Behind the saddle of a router sit an air tank, valves and a bundle of cables and hoses. This part covers them from above and behind. Two flat cheeks, welded on, close its ends.

Datum: the middle of the saddle plate's back, at its lower edge; y to the rear, z up.
- A shelf on the saddle has its top at z = 1120. The cover lies on it.
- The cheeks' inner faces are 536 mm apart.
- A motor stand on the shelf is 184 mm wide and reaches back to y = 79. It shifts 2 mm either way to tension a belt.
- The motor's cable comes down at x = 0, y = 185, in a grommet for a 30 mm hole.
- Cables enter from behind, the highest with its top at z = 717, and rise up to 350 mm behind the plate.
- It travels at 60 m/min, in dust, and is lifted off for service.
- 40 a year.

A cover for one machine a week is best folded from sheet: 2 mm DC01, laser-cut, bent on the brake, then powder-coated once the cheeks are welded on.

It is one strip, 536 mm wide, with two bends. The top runs back from the saddle, a 50 mm chamfer turns it down, and the rear wall stands at y = 395, clear of the rising cables. The chamfer stiffens the long edge and stops dust lying there.

The rear wall ends at z = 720, which leaves 3 mm over the incoming bundle. The hood can then be lifted off over it; only the motor's own cable has to be unplugged and drawn out.

At the front edge a notch of 190 x 85 mm goes round the motor stand, with 3 mm at each side and 6 mm behind for its belt adjustment. Because the notch is open, the hood comes away with the motor in place. A 30 mm hole behind it takes the cable's grommet.

CAD program (FreeCAD, mm):

```python
"""Hood."""

import FreeCAD as App
import Part
from FreeCAD import Vector


def span(size, middle=0):
    return middle - size / 2, middle + size / 2


SHEET, BEND_R = 2, 2  # all covers
SADDLE_W = 540
SADDLE_H = 1120
SHELF_D = 95
HOOD_CABLE = (185, 30)
HOOD_D = 395
HOOD_CHAMFER = 50
HOOD_BACK_Z = 720
LANTERN_FOOT = (184, -10, 12)


def window(at, u, v, radius):
    box = Part.makeBox(u[1] - u[0], v[1] - v[0], at[1] - at[0], Vector(u[0], v[0], at[0]))
    corners = [e for e in box.Edges if e.BoundBox.ZLength > (at[1] - at[0]) / 2]
    return box.makeFillet(radius, corners)


def fold(at, line, t=SHEET):
    """Folded sheet. The line is its outer face and turns left at each bend."""
    points = [Vector(at[0], y, z) for y, z in line]
    lefts = [Vector(0, a.z - b.z, b.y - a.y).normalize() for a, b in zip(points, points[1:])]
    inner = [p + (m + n) * (t / (1 + m.dot(n))) for p, m, n in zip(points, lefts[:1] + lefts, lefts + lefts[-1:])]
    profile = Part.Face(Part.makePolygon(points + inner[::-1] + points[:1]))
    width = Vector(at[1] - at[0], 0, 0)
    sheet = profile.extrude(width)
    radius = max(BEND_R, t)
    for bends, r in ((points[1:-1], radius + t), (inner[1:-1], radius)):
        middles = [p + width * 0.5 for p in bends]
        edges = [e for e in sheet.Edges if any((e.CenterOfMass - m).Length < 0.01 for m in middles)]
        sheet = sheet.makeFillet(r, edges)
    return sheet


def hood_outline(low):
    top = SADDLE_H + SHEET
    return [(HOOD_D, low), (HOOD_D, top - HOOD_CHAMFER), (HOOD_D - HOOD_CHAMFER, top), (0, top)]


cover = fold(span(SADDLE_W - 2 * SHEET), hood_outline(HOOD_BACK_Z))
cover = cover.cut(window((SADDLE_H, SADDLE_H + SHEET), span(LANTERN_FOOT[0] + 6), (-SHELF_D, SHELF_D - 10), 4))
cover = cover.cut(Part.makeCylinder(HOOD_CABLE[1] / 2, SHEET, Vector(0, HOOD_CABLE[0], SADDLE_H)))

result = cover
Part.show(result)
```
